Two hydraulic cylinders lean the mast of a 1500 kg stacker through 5°. Each end of each cylinder has an eye, 36 mm wide and 50 mm in diameter, on a 25 mm pin. Please design the lug that holds the pin; two stand 40 mm apart round each eye. They join a flat steel crossbar whose face lies 40 mm from the pin's axis and is at least 80 mm high, centred on the pin. The pin has a 55 mm flange that lies on one lug's outer face, with two 6.6 mm holes 20 mm either side of the axis, in line with the cylinder. At relief pressure a cylinder pulls with 20 kN, or pushes with 31 kN if the mast is blocked. We need 1200 a year, all alike.

Each lug takes half a cylinder's force: 10 kN in pull and 15.7 kN in push. It must weld to a crossbar, so I take S355 and cut it by laser from 20 mm plate. The pin then bears on 25 × 20 mm, which is 31 MPa at worst.

The root is 64 mm high, which leaves room for seams on an 80 mm bar. The sides taper to 56 mm at the nose. The nose ends 28 mm past the axis, just enough to back the 55 mm flange. Its corners are rounded to 23 mm.

Two M6 threads in line with the cylinder hold the flange, so the pin neither turns nor walks out. Every lug has them, and one shape serves both sides of each eye.

Welding pulls a pair out of line. The 25.1 mm pin holes are therefore reamed together after welding.

The part in build123d (millimetres):

```python
"""Tilt lug."""

from build123d import *

def grid(xs, ys):
    return [(x, y) for x in xs for y in ys]


def both(v):
    return (-v, v)


CLEVIS_D = 25
LUG_T = 20
LUG_REACH = 40
CLEVIS_SCREWS = grid(both(20), (0,))


def outline(*points):
    Polygon(*points, align=None)


def holes(d, points):
    with Locations(*points):
        Circle(d / 2, mode=Mode.SUBTRACT)


def round_off(sketch, r, *points):
    fillet([sketch.vertices().sort_by_distance((*p, 0))[0] for p in points], r)


reach = LUG_REACH
half = 32
nose = 28

with BuildPart() as lug:
    with BuildSketch() as flat:
        outline((-reach, -half), (nose, -nose), (nose, nose), (-reach, half))
        round_off(flat, nose - 5, (nose, -nose), (nose, nose))
        holes(CLEVIS_D + 0.1, [(0, 0)])
        holes(6, CLEVIS_SCREWS)
    extrude(amount=LUG_T)

result = lug.part
```
